Join a 20 kg motor, hung out horizontally, to an iron gear housing 144 mm wide. Datum: motor axis, seen from the motor, x right, y up. The motor has a 180 mm square flange, clearance holes for M10 on a 154 mm square, and an 80 mm pilot 7 mm long that carries its own O-ring. Its shaft, with a 43 mm pinion on the end, passes through into the housing. The housing face lies 18 mm beyond the flange face. It has M8 threads at x ±60, y 60, −20 and −104, and 8 mm dowels at (−60, 20) and (60, −84) whose distance scatters by 0.05 mm. Its openings are 60 mm wide round the datum and 100 mm round (0, −64.3). At that second centre a turning 32 mm nut and its shaft stand 10 mm proud of the housing face. Oil stands behind up to about y −44 and splashes above that; nothing may leak. Motor torque peaks at 30 Nm. 2,000 a year.

The motor's screws lie 77 mm from the centreline and the housing ends at 72 mm, so the plate must carry the M10 threads itself. I make it of cast iron, sand cast and milled on both faces: a 180 mm square with a 144 mm tongue down over the lower opening.

The six M8 heads sink into counterbores 15 mm wide and 10 mm deep, because the motor flange covers four of them. One dowel gets a round 8.02 mm hole. The other gets a slot of the same width that points at the first, so the scatter in distance does no harm.

A 38 mm pocket, 11.5 mm deep, clears the nut by 3 mm all round and the shaft end by 1.5 mm, and leaves 6.5 mm of iron. One pear-shaped groove, 2.7 by 1.55 mm, runs round both openings inside all the screws. It squeezes a 2 mm cord by 0.45 mm while the faces meet iron to iron.

CAD program (build123d, mm):

```python
"""Adapter plate."""

import functools
from math import atan, cos, degrees, radians, sqrt
from build123d import *

EDGE = 0.4  # break on the outer edges of both milled faces
CLEAR = {3: 3.4, 4: 4.5, 5: 5.5, 6: 6.6, 8: 9, 10: 11}
SAND_DRAFT = 1
SAND_STOCK = 2.5
CORD_GROOVE = 2.7
CORD_DEPTH = 1.55
FLANGE = 180
FLANGE_R = 3
FLANGE_BOLTS = 154
PILOT_D = 80
FIRST_MODULE, FIRST_HELIX, INPUT_TEETH, FIRST_TEETH = 1.75, 15, 22, 49
FIRST_CENTRES = FIRST_MODULE * (INPUT_TEETH + FIRST_TEETH) / 2 / cos(radians(FIRST_HELIX))
CROSS_Z = -FIRST_CENTRES
ADAPTER_T, ADAPTER_DROP = 18, 127
NUT_POCKET = (38, 11.5)
ADAPTER_CORD = (45, 53.5)  # the plate is bolted iron to iron; radii of its O-ring round the motor's axis and the nut's
ADAPTER_SCREWS = [(x, z) for x in (-60, 60) for z in (60, -20, -104)]
ADAPTER_SINK = (15, 10)
DOWELS = [(-60, 20), (60, -84)]
DOWEL_SLIP, DOWEL_SLOT = 8.02, 10  # the plate slips over the first dowel with a hole of 8 F7, and over the second with a slot of that width
DOWEL_LINE = degrees(atan((DOWELS[1][1] - DOWELS[0][1]) / (DOWELS[1][0] - DOWELS[0][0])))  # the slot points at the first dowel, so their distance may scatter
WIDTH = 144
LOW = (Align.CENTER, Align.CENTER, Align.MIN)
HIGH = (Align.CENTER, Align.CENTER, Align.MAX)


def outlines(part, plane):
    """The outer borders of the faces that lie in a plane."""
    return [face.outer_wire() for face in part.faces().filter_by(plane) if abs(plane.to_local_coords(face.center()).Z) < 1e-4]


def level(z):
    return Plane.XY.offset(z)


def square_of(width, height=None):
    return [(i * width / 2, j * (height or width) / 2) for i, j in ((1, 1), (-1, 1), (-1, -1), (1, -1))]


def pear(ends, mouth=0, mouth_at=0):
    """Two round ends with straight sides, along +X; the plate's groove has no mouth."""
    (near, small), (far, large) = ends
    lean = (large - small) / (far - near)
    rise = sqrt(1 - lean**2)
    a, b = (near - small * lean, small * rise), (far - large * lean, large * rise)
    with BuildSketch() as slot:
        with BuildLine():
            Line(a, b)
            ThreePointArc(b, (far + large, 0), (b[0], -b[1]))
            Line((b[0], -b[1]), (a[0], -a[1]))
            ThreePointArc((a[0], -a[1]), (near - small, 0), a)
        make_face()
        if mouth:
            with Locations((((near + far) / 2 + mouth_at) / 2, 0)):
                Rectangle(abs((near + far) / 2 - mouth_at), mouth)
    return slot.sketch


def drafted(faces, depth, angle, radius):
    """Drafted bosses or pockets: they narrow from the faces toward an end whose edge is rounded unless radius is 0."""
    way = Vector(0, 0, 1 if depth > 0 else -1)
    shapes = []
    for face in faces:
        with BuildPart() as shape:
            extrude(face, abs(depth), dir=way)
            draft(shape.faces().filter_by(lambda f: abs(f.normal_at().Z) < 0.01), Plane(face.center(), z_dir=way), angle)
            if radius:
                fillet(shape.faces().sort_by(Axis((0, 0, 0), way))[-1].edges(), radius)
        shapes.append(shape.part)
    return shapes


def adapter_outline():
    with BuildSketch() as outline:
        Rectangle(FLANGE + 0.4, FLANGE + 0.4)
        Rectangle(WIDTH, ADAPTER_DROP, align=(Align.CENTER, Align.MAX))
        fillet(outline.vertices(), FLANGE_R + 1)
    return outline.sketch


@functools.cache
def adapter_casting():
    with BuildPart() as casting:
        add(drafted((level(-ADAPTER_T - SAND_STOCK) * adapter_outline()).faces(), ADAPTER_T + 2 * SAND_STOCK, SAND_DRAFT, 0))
        with Locations(level(SAND_STOCK)):
            Cone(PILOT_D / 2 - SAND_STOCK - 1, PILOT_D / 2 - SAND_STOCK, ADAPTER_T + 2 * SAND_STOCK, align=HIGH, mode=Mode.SUBTRACT)
    return casting.part


def adapter_cord(grow=0):
    """The line of the O-ring round both openings."""
    return Rot(0, 0, -90) * pear(((0, ADAPTER_CORD[0] + grow), (FIRST_CENTRES, ADAPTER_CORD[1] + grow)))


@functools.cache
def adapter_faced():
    with BuildPart() as plate:
        add(adapter_casting())
        split(bisect_by=level(0), keep=Keep.BOTTOM)
        split(bisect_by=level(-ADAPTER_T), keep=Keep.TOP)
    return plate.part


with BuildPart() as plate:
    add(adapter_faced())
    chamfer([edge for z in (0, -ADAPTER_T) for border in outlines(plate.part, level(z)) for edge in border.edges()], EDGE)
    CounterSinkHole(PILOT_D / 2, PILOT_D / 2 + 1, ADAPTER_T, 90)
    with Locations(*square_of(FLANGE_BOLTS)):
        Hole(10 / 2)
    with Locations(*ADAPTER_SCREWS):
        CounterBoreHole(CLEAR[8] / 2, ADAPTER_SINK[0] / 2, ADAPTER_SINK[1])
    with Locations(DOWELS[0]):
        Hole(DOWEL_SLIP / 2)
    with BuildSketch():
        with Locations(DOWELS[1]):
            SlotOverall(DOWEL_SLOT, DOWEL_SLIP, rotation=DOWEL_LINE)
    extrude(amount=-ADAPTER_T, mode=Mode.SUBTRACT)
    with Locations((0, CROSS_Z, -ADAPTER_T)):
        Cylinder(NUT_POCKET[0] / 2, NUT_POCKET[1], align=LOW, mode=Mode.SUBTRACT)
    with BuildSketch(level(-ADAPTER_T)):
        add(adapter_cord(CORD_GROOVE / 2))
        add(adapter_cord(-CORD_GROOVE / 2), mode=Mode.SUBTRACT)
    extrude(amount=CORD_DEPTH, mode=Mode.SUBTRACT)

result = plate.part
```
